A small black ball sits on top of a swinging wire frame on a desk ornament. It adds inertia high up, which slows the swing, and it hides a bare pin. The ball is closed from two halves, and this is the half: two per product, 200,000 a year.

- The pin is steel, Ø2, and stands 5.5 mm up from the frame's top, on the ball's vertical axis and in the plane of the seam.
- The ball must sit down on the frame and rise no more than 20 mm above it.
- Both halves should come from one tool.
- The halves must find each other without a jig while the glue sets.
- It is seen from all sides, and the seam should be fine.

One tool for both halves means that the half must fit its own twin turned round. It is a gloss-black ABS hemisphere, 16.5 mm across, with a 1.5 mm wall.

A recess runs round the inside of the seam, 1.35 deep. On one side a lip stands up 1.2 mm over 120° of the rim. With two halves face to face, each lip enters the other's recess on opposite sides. The lips alone do not locate them: both stop the same sideways slide, after 0.1 mm, and neither stops the slide back. With nothing more, only the pin holds the halves there, and as each can tilt on it, the seam can set with a step of several tenths of a millimetre. So each half has a 1 mm rib inside the wall opposite its lip, which stops the other's lip from behind after 0.11 mm. The rib stands up to the seam from 4 to 6.1 mm off the ball's centre, and is cut down 1.35 mm from there outward to let the lip in. The lips keep clear of the pin and of the ball's top.

The pin lies in the seam, so each half has half of its hole: a groove for a 2.15 mm bore, 5.5 deep, with a small countersink at the mouth. A 1 mm rib under the groove beds the pin, since the thin wall alone would touch it only near the surface. The groove lies open to the seam, so the core forms it without a slide.

The part in CadQuery (millimetres):

```python
"""Crown half. Two of these close over the pin, with their seam in the wire frame's plane; the lip of each enters the other.

The origin is the ball's centre. The half lies with its seam at z = 0, and the ball's foot, where the pin enters, points to -Y.
"""

from math import radians, tan
import cadquery as cq

SLIP, GLUE, EDGE = 0.1, 0.15, 0.2
DRAFT = 1
RIB = 1
WIRE_D = 2
CROWN_D = 16.5
GRIP = 5.5
SKIN = 1.5
RIM_T = 1
LAP_T = 0.9
LAP_H = 1.2
LAP_ARC = 120
STOP_IN = 4
LEAN = tan(radians(DRAFT))


def lip_outline(r):
    """The section of the lip by which one half of a ball locates the other."""
    lap = r - RIM_T - SLIP
    return cq.Workplane("XZ").polyline(
        [(lap - LAP_T, -LAP_H), (lap, -LAP_H), (lap, 0), (r, 0), (lap - LAP_T - LEAN * r, r - LAP_H)]
    ).close()


def ball_cap(d):
    """The half that closes a ball."""
    r = d / 2
    return (
        cq.Workplane("XY")
        .sphere(r, angle1=0)
        .cut(cq.Workplane("XY").sphere(r - SKIN))
        .cut(cq.Workplane("XY").cylinder(2 * (LAP_H + GLUE), r - RIM_T))
    )


r = CROWN_D / 2
core = cq.Workplane("XY").sphere(r - RIM_T / 2)

lip = (
    lip_outline(r)
    .revolve(LAP_ARC, (0, 0), (0, 1))
    .rotate((0, 0, 0), (0, 0, 1), -LAP_ARC / 2)
    .intersect(core)
)

# A rib beds the pin
rib_l = GRIP + RIM_T
spread = 2 * r * tan(radians(DRAFT / 2))
rib = (
    cq.Workplane("XY", origin=(0, rib_l / 2 - r, 0))
    .rect(RIB, rib_l)
    .workplane(offset=r)
    .rect(RIB + spread, rib_l + spread)
    .loft()
    .intersect(core)
)

# A rib opposite the lip stops the other half's lip from behind; its notch lets that lip in
stop_l = r - STOP_IN
stop_x = r - RIM_T - SLIP - LAP_T - GLUE
notch_h = LAP_H + GLUE
notch = (
    cq.Workplane("XZ")
    .polyline([(-r, 0), (-stop_x, 0), (-stop_x - LEAN * notch_h, notch_h), (-r, notch_h)])
    .close()
    .extrude(RIB, both=True)
)
stop = (
    cq.Workplane("XY", origin=(stop_l / 2 - r, 0, 0))
    .rect(stop_l, RIB)
    .workplane(offset=r)
    .rect(stop_l + spread, RIB + spread)
    .loft()
    .intersect(core)
    .cut(notch)
)

half = (
    ball_cap(CROWN_D)
    .union(lip)
    .union(rib)
    .union(stop)
    .copyWorkplane(cq.Workplane("XZ", origin=(0, -r, 0)))
    .cskHole(WIRE_D + GLUE, WIRE_D + 4 * EDGE, 90, GRIP)
)

result = half
```
